This jaw of a hand crimper presses a terminal barrel onto its wire with 6 kN, against a facing jaw whose 5.55 mm wide anvil enters it. Datum is midway between the two jaw pivots, x towards the handles, y towards this jaw's pivot.

- Pivot pin, 7.10 mm: (0, 11). Tail pin, 4.72 mm, pushing outwards with 3.2 kN: (29.2, 12.4).
- Die centre: (-15.7, 0); closed opening 5.7 × 2.4 mm, with the facing pads at y = -2.5 near the nose.
- Shared 4 mm alignment dowel: (0.5, 0).
- M4 shank of an adjusting eccentric, 0.4 mm throw: about (16, 12.3).
- Two M3 screws for a terminal stop: (-18.7, 5.5) and (-12.7, 5.5). The stop lies on the -z face; the wire enters at the +z face.

The stack allows 6 mm of thickness. The jaw opens 8.25° and must stop there against its twin. 8,000 a year, 25,000 crimps each.

The jaw is a rocking lever with a precise die, so I blank it from 42CrMo4, drill and mill it, harden it through, and grind the faces, pin bores and nose pad. Bending peaks at the pivot: 6,000 × 15.7 × 9.1 / 2,830 mm⁴ = 300 MPa. The dowel's half-round seat raises this locally and needs a life test.

- **Nest:** 5.85 mm wide at the roof and flared to 6.65 mm at the mouth. When shut, the anvil stands in it with about 0.3 mm at each side, so the barrel cannot spread.
- **Pad:** when shut, only the nose pad touches the other jaw. The other steps stand 0.15 mm back, so grinding one small face sets the crimp height.
- **Bell-mouth:** a 30° flare on the wire side keeps a sharp edge off the barrel.
- **Open stop:** an 8 mm land behind the dowel is angled to meet its twin at 8.25°.
- **Slot:** 4.1 mm wide and 0.8 mm longer than that, so the eccentric acts only across it.
- **Tail:** rounded at 5.5 mm about its pin.

The part in FreeCAD (millimetres):

```python
"""Conductor jaw."""

import math
import FreeCAD as App
import Part
from FreeCAD import Vector

INCH = 25.4
PLAY = 0.1
JAW_OPEN = 8.25
JAW_T = 6
PIVOT = (0, 11)
PIVOT_D = 9 / 32 * INCH  # bore, 0.04 larger than the pin
TAIL, TAIL_D, TAIL_R = (29.2, 12.4), 3 / 16 * INCH, 5.5
SCREW = (16, 12.7)
SCREW_POSE = -20
THROW = 0.4
SCREW_D = 4
NOSE_X = -24
DIE_X = -15.7
JAW_BACK = [(-22.5, 8, 12), (-9, 19.5, 4), (12, 21.2, 60)]
CRIMP_W, CRIMP_H, CRIMP_SIDE, CRIMP_GAP = 5.7, 2.4, 1.4, 0.15  # conductor die for red terminals of 0.5 to 1.5 mm2: an anvil in a nest
CRIMP_R, LIP_R, PAD_END, RAMP_FOOT, RAMP_TOP = 3, 0.3, -21, -8.5, -4.5
BELL_L, BELL_W, BELL_ANGLE = 3, 3.6, 30  # bell-mouth on the side where the wire enters
LOCATOR_SCREWS = [(DIE_X - 3, 5.5), (DIE_X + 3, 5.5)]
LOCATOR_SCREW_D = 3
SEAT = (0.5, 0)
SEAT_D = 4
STOP_L = 9  # lands behind the seat, which meet when the jaws are open
STEP_Y = -2.5
STEP_FLARE = 0.4
DIE_INSIDE_R, DIE_OUTSIDE_R = 1.1, 0.5  # corners of the die, rounded for the cutter


def turned(point, angle, about=(0, 0)):
    x, y = point[0] - about[0], point[1] - about[1]
    c, s = math.cos(math.radians(angle)), math.sin(math.radians(angle))
    return about[0] + x * c - y * s, about[1] + x * s + y * c


def tangent(point, centre, radius, side):
    """Where a line from the point touches the circle."""
    x, y = point[0] - centre[0], point[1] - centre[1]
    length = math.hypot(x, y)
    rim = (centre[0] + x * radius / length, centre[1] + y * radius / length)
    return turned(rim, side * math.degrees(math.acos(radius / length)), centre)


def rounded(corners):
    """A line through the corners."""
    edges, at = [], Vector(*corners[0][:2])
    for before, (x, y, radius), after in zip(corners, corners[1:], corners[2:]):
        corner = Vector(x, y, 0)
        if not radius:
            edges.append(Part.LineSegment(at, corner).toShape())
            at = corner
            continue
        a, b = ((Vector(*point[:2]) - corner).normalize() for point in (before, after))
        half = a.getAngle(b) / 2
        start, end = (corner + ray * (radius / math.tan(half)) for ray in (a, b))
        middle = corner + (a + b).normalize() * (radius / math.sin(half) - radius)
        edges += [Part.LineSegment(at, start).toShape(), Part.Arc(start, middle, end).toShape()]
        at = end
    return edges + [Part.LineSegment(at, Vector(*corners[-1][:2])).toShape()]


SLOT_AT, SLOT_L = (SCREW[0], SCREW[1] - THROW * math.cos(math.radians(SCREW_POSE))), 2 * THROW


def crimp_edge(side, stock):
    """The nest (side 1) or the anvil (side -1). Only the pads at the nose bottom; stock stands on them."""
    half, pad, gap = (CRIMP_W + side * CRIMP_GAP) / 2, STEP_Y - side * stock, side * CRIMP_GAP
    lip_r = DIE_INSIDE_R if side > 0 else LIP_R
    flank = [(half + STEP_FLARE, STEP_Y + gap, DIE_INSIDE_R), (half, side * CRIMP_SIDE / 2, lip_r), (half / 3, side * CRIMP_H / 2, CRIMP_R)]
    return [(NOSE_X + 0.5, pad, DIE_OUTSIDE_R), (PAD_END, pad, CRIMP_R),
            *((DIE_X - x, y, r) for x, y, r in flank), *((DIE_X + x, y, r) for x, y, r in flank[::-1]),
            (RAMP_FOOT, STEP_Y + gap, CRIMP_R), (RAMP_TOP, gap, CRIMP_R)]


def plate(edges):
    face = Part.Face(Part.Wire(edges))
    return face.extrude(Vector(0, 0, JAW_T)).translated(Vector(0, 0, -JAW_T / 2))


def pin(x, y, d):
    return Part.makeCylinder(d / 2, JAW_T, Vector(x, y, -JAW_T / 2))


def slot(x, y, length, d):
    h, r = length / 2, d / 2
    a, b = Vector(x + h, y - r, 0), Vector(x + h, y + r, 0)
    c, d = Vector(x - h, y + r, 0), Vector(x - h, y - r, 0)
    return plate([
        Part.Arc(a, Vector(x + h + r, y, 0), b).toShape(),
        Part.LineSegment(b, c).toShape(),
        Part.Arc(c, Vector(x - h - r, y, 0), d).toShape(),
        Part.LineSegment(d, a).toShape(),
    ])


def bell_mouth():
    depth, wide = JAW_T / 2, BELL_W / 2
    narrow = wide - depth * math.tan(math.radians(BELL_ANGLE))
    x = DIE_X - BELL_L / 2
    section = [Vector(x, -narrow, 0), Vector(x, narrow, 0), Vector(x, wide, depth), Vector(x, -wide, depth)]
    middle = Part.Face(Part.makePolygon(section + section[:1])).extrude(Vector(BELL_L, 0, 0))
    half_cone = Part.makeCone(narrow, wide, depth, Vector(0, 0, 0), Vector(0, 0, 1), 180)
    ends = [
        half_cone.rotated(Vector(0, 0, 0), Vector(0, 0, 1), -90 * end).translated(Vector(DIE_X + end * BELL_L / 2, 0, 0))
        for end in (-1, 1)
    ]
    return middle.multiFuse(ends).removeSplitter()


def conductor_jaw(side, stock):
    heel, land = (turned((x, 0), JAW_OPEN, PIVOT) for x in (0, STOP_L))
    inner, outer = tangent(land, TAIL, TAIL_R, 1), tangent(JAW_BACK[-1][:2], TAIL, TAIL_R, -1)
    back, belly = [(*outer, 0), *JAW_BACK[::-1]], [(*point, 0) for point in (heel, land, inner)]
    corners = [*((x, side * y, r) for x, y, r in back), *crimp_edge(side, stock), *((x, side * y, r) for x, y, r in belly)]
    tail = Part.Arc(
        Vector(*corners[-1][:2]),
        Vector(TAIL[0] + TAIL_R, side * TAIL[1], 0),
        Vector(*corners[0][:2]),
    )
    jaw = plate(rounded(corners) + [tail.toShape()])
    jaw = jaw.cut(pin(*SEAT, SEAT_D + PLAY))
    jaw = jaw.cut(slot(SLOT_AT[0], side * SLOT_AT[1], SLOT_L, SCREW_D + PLAY))
    for (x, y), d in (PIVOT, PIVOT_D), (TAIL, TAIL_D):
        jaw = jaw.cut(pin(x, side * y, d))
    return jaw.cut(bell_mouth())


stock = 0

result = conductor_jaw(1, stock)
for x, y in LOCATOR_SCREWS:
    result = result.cut(pin(x, y, LOCATOR_SCREW_D))
result = result.removeSplitter()
Part.show(result)
```
